Solder wire, 1.0 mm thick and soft, comes off a reel behind the robot's wire feeder and has to enter the feeder straight down from above. Design the guide between the two.

Measure from the centre of the inlet hole, on the feeder's top face: y to the back, z up. The hole is 4.1 mm wide through a 6 mm wall, with an M3 set screw from behind, 3 mm below the top. A wire sensor begins at z = -10. The reel's axis lies across, at y = 115, z = -25. The wire is wound between 25 and 32 mm radius over a width of 50 mm, the middle of which is 2.5 mm to the right of the hole seen from the front, and leaves at the top of the winding. The reel's brake gives 2 to 5 N of pull. The guide mustn't scrape the wire, and it should be possible to turn it toward the reel when setting up. 300 pieces a year.

One bent tube does all of this: a swan neck that stands in the inlet and looks at the reel. I take stainless 304 tube, 4 mm outside and 2 mm inside, so 1 mm wire runs freely and flux doesn't corrode the bore. The round foot can be turned in its hole before the set screw holds it.

The foot ends flush with the wall's inner face, 4 mm above the sensor. The tube rises 26 mm, bends through 109 degrees at 15 mm radius and runs on straight for 20 mm. Its mouth then points 19 degrees below level, along the line to the top of a nearly empty reel; a full one is only a few degrees off. Sideways the wire swings more: with the guide turned to the middle of the winding, it comes in up to 16 degrees from either side and bears on the bore's edge. With a friction of 0.3, bend and mouth together raise 5 N of pull to about 10 N.

Tumbling rounds both mouths outside, but hardly reaches the edges of a 2 mm bore. Left sharp, the one toward the reel would shave the solder. So the bore's edge has a radius of 0.5 mm at both ends, cut and polished while the tube is still straight.

The part in OpenSCAD (millimetres):

```openscad
/*
Wire guide. A swan neck that is set in the feeder's inlet to point at the reel.

The origin is the centre of the foot's lower end, 6 mm below the feeder's top face; y to the back, z up.
*/

$fn = 96;

TUBE_D = 4;
GUIDE_RISE = 26;
GUIDE_R = 15;
GUIDE_BEND = 109;
GUIDE_END = 20;
GUIDE_LIP_R = 0.5;  // on the bore's edge at both ends, polished, so that it doesn't shave the wire
BORE_R = TUBE_D / 2 - 1;
eps = 0.01;

// Puts children at the end of the bend, with z along the way
module after_bend() {
    translate([0, GUIDE_R, GUIDE_RISE])
        rotate([-GUIDE_BEND, 0, 0])
            translate([0, -GUIDE_R, 0])
                children();
}

// A round bar along the way, longer by extra at both ends
module way(r, extra = 0) {
    translate([0, 0, -extra])
        cylinder(r = r, h = GUIDE_RISE + extra + eps);

    translate([0, GUIDE_R, GUIDE_RISE])
        rotate([90, 0, 90])
            rotate([0, 0, 180 - GUIDE_BEND])
                rotate_extrude(angle = GUIDE_BEND)
                    translate([GUIDE_R, 0])
                        circle(r = r);

    after_bend()
        translate([0, 0, -eps])
            cylinder(r = r, h = GUIDE_END + extra + eps);
}

// Cutter that rounds the bore's edge, for an end face at z = 0 with the tube above it
module lip() {
    rotate_extrude()
        polygon(concat(
            [[0, -eps], [BORE_R + GUIDE_LIP_R, -eps]],
            [for (a = [0 : 5 : 90])
                [BORE_R + GUIDE_LIP_R * (1 - sin(a)), GUIDE_LIP_R * (1 - cos(a))]],
            [[0, GUIDE_LIP_R]]
        ));
}

difference() {
    way(TUBE_D / 2);
    way(BORE_R, extra = 1);
    lip();
    after_bend()
        translate([0, 0, GUIDE_END])
            mirror([0, 0, 1])
                lip();
}
```
